An oven shelf must not tip when it is pulled out with food on it. Design the piece at its rear that runs under the rail above and holds the shelf down.

Take the centre plane of the shelf's frame as height zero. The frame is 7 mm steel rod, and its side rods are 620 mm apart between centres. Your piece stands on them, 18 mm in front of the rear rod. The rails above are 6 mm rod, 586 mm apart between centres, at a height of 46.5 mm. Upright posts beside the frame leave 631 mm clear.

When the shelf is fully out, it rocks on a support 113 mm in front of your piece, and its front edge is 270 mm beyond that support. Each rail then presses down with about 40 N. The shelf must still slide freely, in baking heat. Three shelves to a range make 9,000 a year.

One bent wire does this: a low, wide hoop welded to the tops of both side rods. It is 5 mm steel wire, plated like a shelf, with 10 mm bends.

The top run lies at a height of 39 mm. With half of each diameter taken off, 46.5 − 39 − 3 − 2.5 leaves 2 mm under the rail. That is enough to slide freely, and the loaded front edge drops only 2 × 270 / 113 = 5 mm before the hoop bears.

The uprights stand directly over the side rods, 620 mm apart, so the hoop is 625 mm wide and clears the posts by 3 mm a side. The rails press 17 mm inside the uprights. That bends the wire by 40 × 17 = 680 N mm, or 55 MPa, which is low for steel.

The model, in CadQuery:

```python
"""Rack guard."""

import cadquery as cq

LEVEL_PITCH = 53
ROD_D = 7
RAIL_D = 6
GRIP_D = 5
RACK_X = 310
RAIL_DROP = (ROD_D + RAIL_D) / 2

GUARD_H = LEVEL_PITCH - RAIL_DROP - (RAIL_D + GRIP_D) / 2 - 2  # passes 2 under the rail above
BEND_R = 10

path = (
    cq.Workplane("XZ")
    .moveTo(RACK_X, ROD_D / 2)
    .lineTo(RACK_X, GUARD_H - BEND_R)
    .tangentArcPoint((-BEND_R, BEND_R), relative=True)
    .lineTo(-RACK_X + BEND_R, GUARD_H)
    .tangentArcPoint((-BEND_R, -BEND_R), relative=True)
    .lineTo(-RACK_X, ROD_D / 2)
)

result = (
    cq.Workplane("XY", origin=(RACK_X, 0, ROD_D / 2))
    .circle(GRIP_D / 2)
    .sweep(path)
)
```
